Mains terminals and an LED supply sit in a row on a fridge's steel deck, behind a screwed-on front panel. They need a cover against touch and loose wires whenever that panel is off. With the row's middle as datum and y along it, the terminal block is at y = 50 (46 mm across, 18 high), the supply at y = -30 (36 across, 102 long, 24 high), and earth studs are at y = 72 and 86. Wires enter and leave at both ends of the row, up to 30 mm above the deck. M4 studs for the cover stand at (34, 60) and (-34, -60). 3,000 a year.

The cover has to be stiff, fireproof and removable with a tool. I use 0.8 mm galvanised steel, laser cut and bent to a top hat; a moulded box would need a tool of its own.

Inside it is 50 mm wide, which leaves 2 mm on each side of the terminal block. The outside height is 40 mm, so wires can run over the supply and out at 30 mm. A length of 190 mm covers everything from the outer earth stud to the far end of the supply.

The 14 mm brims rest on the deck and take the two studs through 4.5 mm holes. The studs stand diagonally, so two nuts hold both brims.

The wires pass through both ends, but open ends wouldn't make it a cover against touch: each opening would be 50 x 39 mm, a test finger is only 12 mm thick and 80 mm long, and the terminal block begins 34 mm inside. A warning to pull the plug first doesn't cure that. So each end has a flap, bent down from the top to 1 mm above the deck, which lets the brims lie flat. The walls and brims stop 2 mm short of the ends to clear the flaps' bends.

Each flap has a slot for the wires, 10 mm wide and up to 34 mm above the deck, open at the bottom so that the cover drops over them. Edging 1 mm thick guards the wires and narrows the slot to 8 mm, which keeps the finger out. I ask the wiring's designer to gather the wires at each end to fit it: no more than 8 mm wide, and no higher than 33 mm above the deck. The plug must still be pulled before the cover itself comes off.

CAD program (OpenSCAD, mm):

```openscad
// Terminal cover.

$fn = 96;

CLEAR = 4.5;
BOX_L = 190;
BOX_IN = 50;
BOX_H = 40;
BOX_T = 0.8;
SLOT_W = 10;  // for the wires; 1 mm edging narrows it to 8, too narrow for a finger
SLOT_H = 34;
NOTCH = 2;  // clears the bends at the corners
FLAP_GAP = 1;  // keeps the flaps off the deck
BRIM = 14;
SIDES = [-1, 1];
COVER_NUTS = [for (s = SIDES) [s * (BOX_IN / 2 + 9), s * 60]];

half = BOX_IN / 2 + BOX_T;
eps = 1;

// All that lies under the outer face of the top hat, with its bends rounded.
// It runs on past the brims and below them.
module under_hat() {
    offset(r = 2 * BOX_T) offset(delta = -2 * BOX_T)
        offset(r = -BOX_T) offset(delta = BOX_T)
            union() {
                translate([-half - 2 * BRIM, -BRIM])
                    square([2 * half + 4 * BRIM, BRIM + BOX_T]);
                translate([-half, 0])
                    square([2 * half, BOX_H]);
            }
}

// Top-hat section of the sheet, brims on y = 0; their free edges stay sharp.
module hat() {
    intersection() {
        difference() {
            under_hat();
            offset(delta = -BOX_T) under_hat();
        }
        translate([-half - BRIM, -eps])
            square([2 * (half + BRIM), BOX_H + 2 * eps]);
    }
}

// Block on z = 0 with its two top edges along x rounded.
module round_top(width, length, height, r) {
    rotate([90, 0, 90])
        linear_extrude(height = width, center = true)
            hull() {
                translate([-length / 2, 0])
                    square([length, height - r]);
                for (s = SIDES)
                    translate([s * (length / 2 - r), height - r])
                        circle(r = r);
            }
}

// end flaps, bent down from the top, each with a slot for the wires
module flaps() {
    difference() {
        translate([0, 0, FLAP_GAP])
            round_top(2 * (half - NOTCH), BOX_L, BOX_H - FLAP_GAP, 2 * BOX_T);
        // room
        round_top(BOX_IN, BOX_L - 2 * BOX_T, BOX_H - BOX_T, BOX_T);
        // slots
        translate([-SLOT_W / 2, -BOX_L / 2 - eps, 0])
            cube([SLOT_W, BOX_L + 2 * eps, SLOT_H]);
    }
}

module lid() {
    difference() {
        union() {
            rotate([90, 0, 0])
                linear_extrude(height = BOX_L - 2 * NOTCH, center = true)
                    hat();
            flaps();
        }
        // screw holes in the brims
        for (p = COVER_NUTS)
            translate(p)
                cylinder(d = CLEAR, h = 14, center = true);
    }
}

lid();
```
